We need the palm-side panel of an air-driven therapy glove, right hand, size large; 20,000 a year. It covers the heel of the hand and the ball of the thumb, and carries the first three mounts of the thumb's bellows.

Datum: the hand form's origin, x toward the wrist, y toward the back of the hand, z toward the thumb. The back panel meets yours at y = 0, in a seam behind the thumb and an opening under the little finger, and both end at x = 52. The hand form is about 60 x 75 mm at the wrist.

The mounts' feet are centred at (9, -20, 3.5), (-16, -27, 13) and (-43, -34.5, 16.5). Each has two 4 mm collars: 9 mm apart along the thumb on the first, 7.5 mm across it on the others. Plates grip the panel 1.4 mm under the feet. The thumb's own cover starts 5 mm beyond the third foot. The first mount pushes along the thumb with up to 23 N. The cuff's flap hooks onto the outside. The fingers must stay free to close.

The ball of the thumb curves both ways, and a flat-cut panel would pucker there. I therefore stretch loop-faced neoprene over a heated pad of the hand form, then trim and punch it. The loop face lets hook tape grip anywhere on the outside.

At 2 mm thick, the neoprene is squeezed by 30 % between foot and plate, which keeps the mounts from rocking. The first mount's 23 N bears on two 4 mm holes, over the 1.4 mm that the squeezed neoprene is thick there: 23 / (2 x 4 x 1.4) = 2.05 N/mm2.

One knife cuts the whole front edge. It stops square, 5 mm beyond the third foot, where the thumb's cover is sewn on. From there it sweeps back over the heel of the hand, so that no cloth bunches under the closing fingers. The six peg holes are punched at 4 mm, the collars' size. The long edge at y = 0 stays plain: it is a seam behind the thumb, and the cuff's opening under the little finger.

CAD program (CadQuery, mm):

```python
"""Palm. It covers the heel of the hand and the ball of the thumb."""

import math
from itertools import accumulate
import cadquery as cq

SHALLOW_FOLDS = (25, 14)
CLIP_L = 7
RISE = 15.5  # from the fabric to the bellows' axis
COLLAR_D = 4
PEG_PITCH = 7.5
END_PEG_PITCH = 9
BLACK_T = 2
SEAT = 10  # the flat that a clip's foot presses into the fabric
HOOD_MOUNT = 4
THUMB_ROOT_DEEP = 13
THUMB_RIM_END = (38.5, -19)  # toward the thumb's root
THUMB_ROOT = (  # the first neck of its bellows
    cq.Location((97.5, 43, 184), (89.5, 0, 0))
    * cq.Location((0, 0, 0), (0, 14, 0))
    * cq.Location((0, 0, 0), (0, 0, -42))
)
WRAP = cq.Location((77, 59, 167), (0, 12, 0)) * cq.Location((0, 0, 0), (-12, 0, 0))
CUFF_END = 52
WRAP_STEP = 6
PALM_EDGE = [(-5, -19), (6, -23.5), (20, -30), (35, -42), (45, -60), (49, -80), (50, -100), (45, -145)]  # from the thumb's opening over the heel of the hand, from the foot of the thumb's third clip
WRAP_ROWS = {  # x: (y, z) inside the fabric, from the palm over the thumb's ridge and the back, and round the little finger's edge
    -92: [(-30, -61), (-42, -12), (-46, 1), (-43, 11), (-31, 14), (0, 9), (24, -3), (28, -21), (30, -41), (29, -56), (32, -70), (30, -89), (27, -104), (19, -111), (2, -112), (-18, -91)],
    -72: [(-29, -61), (-41, -12), (-45, 1), (-44, 11), (-31, 15), (1, 12), (24, -3), (27.5, -21), (31, -37), (32.5, -55), (33.5, -70), (32, -90), (29, -105), (20, -111), (2, -110), (-18, -89)],
    -52: [(-28, -60), (-39, -12), (-44.5, 0), (-44.5, 11), (-30, 15.5), (2, 14), (20, -4), (24.5, -23), (30, -32), (33, -54), (35, -71), (34, -91), (31, -104), (20, -111), (3, -107), (-18, -87)],
    -35: [(-27, -59), (-37, -13), (-42, -1), (-43, 10.5), (-27, 15), (3, 14), (17, -5), (21.5, -22), (27, -31), (32, -52), (33, -69), (39.5, -91), (33, -102.5), (21.5, -109.5), (4, -103), (-18, -85)],
    -18: [(-27, -58), (-36, -14), (-39, -3), (-38, 8.5), (-22, 12.5), (4, 12), (16, -6), (22, -20), (27, -32), (32, -49), (31, -65), (42, -87), (34, -100.5), (22, -106), (4, -97), (-18, -81)],
    0: [(-27, -55), (-34, -17), (-36, -4), (-31, 5), (-17, 6.5), (5, 7), (16, -7), (22, -19), (26, -32), (29, -45), (29, -59), (35, -76), (28, -90), (18, -95), (1, -89), (-18, -77)],
    14: [(-28, -52), (-33.5, -17), (-35, -4), (-27, -1), (-14, -0.5), (5, 3), (16, -9), (22, -19), (26, -31), (28, -42), (29, -55), (26, -66), (18.5, -77.5), (13, -85), (-2, -84), (-18.5, -73)],
    28: [(-29, -48), (-33.5, -16), (-35, -3), (-27, 1.5), (-14, 1.5), (4, 0), (16, -10), (21, -19), (25, -30), (26, -40), (27.5, -50), (22.5, -59), (14, -70), (8, -77), (-4.5, -79), (-19.5, -69)],
    42: [(-29.5, -45), (-34, -14), (-35, 0), (-29, 5.5), (-16, 5), (2, -1), (15, -10), (20, -19), (24, -29), (25, -38), (26, -46), (21.5, -55), (13.5, -65), (6, -71), (-6.5, -73.5), (-21, -63.5)],
    58: [(-30, -41), (-35, -11), (-35, 2), (-32, 9), (-19, 8), (-1, -1), (13, -10), (19, -19), (23, -28), (24, -36), (24, -42), (20, -50), (13, -59), (4, -62), (-9, -67), (-22, -58)],
}


def run_end(length, bend):
    if not bend:
        return cq.Location((-length, 0, 0))
    radius = length / math.radians(bend)
    return cq.Location((0, -radius, 0), (0, 0, bend)) * cq.Location((0, radius, 0))


def thumb_feet():
    """The feet of the thumb's clips, from its root to the hood's mount, seen from the wrap."""
    step = run_end(CLIP_L / 2, 0) * run_end(*SHALLOW_FOLDS) * run_end(CLIP_L / 2, 0)
    necks = accumulate([THUMB_ROOT] + [step] * HOOD_MOUNT, lambda place, run: place * run)
    return [WRAP.inverse * neck * cq.Location((0, -RISE, 0)) for neck in necks]


def pegs(foot, end=False):
    """A clip's pegs stand across the digit, an end mount's along it."""
    return [
        foot * cq.Location((side * END_PEG_PITCH / 2, 0, 0) if end else (0, 0, side * PEG_PITCH / 2))
        for side in (-1, 1)
    ]


def wrap_ring(x):
    """The inside of the wrap, all round the hand."""
    xs, rows = list(WRAP_ROWS), list(WRAP_ROWS.values())
    spacing = [0, *accumulate(sum(math.dist(row[k - 1], row[k % len(row)]) for row in rows) for k in range(1, len(rows[0]) + 1))]
    lines = [
        cq.Edge.makeSpline([cq.Vector(at, *point) for at, point in zip(xs, column)], parameters=xs)
        for column in zip(*rows)
    ]
    points = [line.positionAt(x, mode="parameter") for line in lines]
    heading = ((points[1] - points[0]) / spacing[1] + (points[0] - points[-1]) / (spacing[-1] - spacing[-2])) / 2
    ring = cq.Edge.makeSpline([*points, points[0]], tangents=[heading, heading], parameters=spacing, scale=False)
    return cq.Wire.assembleEdges([ring])


def wrap_form():
    """The pad that the wrap's back and palm are stretched over."""
    return cq.Solid.makeLoft([wrap_ring(x) for x in range(min(WRAP_ROWS), max(WRAP_ROWS) + 1, WRAP_STEP)])


def wrap_skin(form, thickness):
    """The pad with a layer of that thickness on it."""
    side, around, along = max(form.Faces(), key=lambda face: face.Area()), 64, 26
    u0, u1, v0, v1 = side._uvBounds()
    rings = []
    for row in range(along):
        v = v0 + (v1 - v0) * row / (along - 1)
        spots = [side.normalAt(u0 + (u1 - u0) * k / around, v) for k in range(around)]
        points = [p + cq.Vector(0, n.y, n.z) * (thickness / (n.y**2 + n.z**2)) for n, p in spots]
        ring = cq.Edge.makeSpline(points, periodic=True, parameters=list(range(around + 1)))
        rings.append(cq.Wire.assembleEdges([ring]))
    return cq.Solid.makeLoft(rings)


feet = thumb_feet()
THUMB_SEAT = feet[2]

# The palm's edge begins under the rim of the thumb's back.
lip = (THUMB_SEAT.inverse * feet[HOOD_MOUNT] * cq.Location((*THUMB_RIM_END, 0))).toTuple()[0]

# What the knife takes away: all that lies ahead of the edge.
offcut = (
    cq.Workplane(cq.Plane(THUMB_SEAT * cq.Location((0, 0, -70))))
    .moveTo(-SEAT / 2, 20)
    .lineTo(-SEAT / 2, -THUMB_ROOT_DEEP)
    .lineTo(lip[0], lip[1])
    .spline(PALM_EDGE, includeCurrent=True)
    .lineTo(-100, PALM_EDGE[-1][1])
    .lineTo(-100, 20)
    .close()
    .extrude(110)
)

form = wrap_form()
front = min(WRAP_ROWS) + 1
panel = (
    cq.Workplane("XY")
    .box(CUFF_END - front, 60, 160, centered=False)
    .translate((front, -60, -130))
    .cut(offcut)
    .intersect(cq.Workplane(obj=wrap_skin(form, BLACK_T)))
    .cut(cq.Workplane(obj=form))
)

peg_hole = cq.Solid.makeCylinder(COLLAR_D / 2, 10, cq.Vector(0, -6, 0), cq.Vector(0, 1, 0))
for k in range(3):
    for peg in pegs(feet[k], end=k == 0):
        panel = panel.cut(cq.Workplane(obj=peg_hole.moved(peg)))

result = panel
```
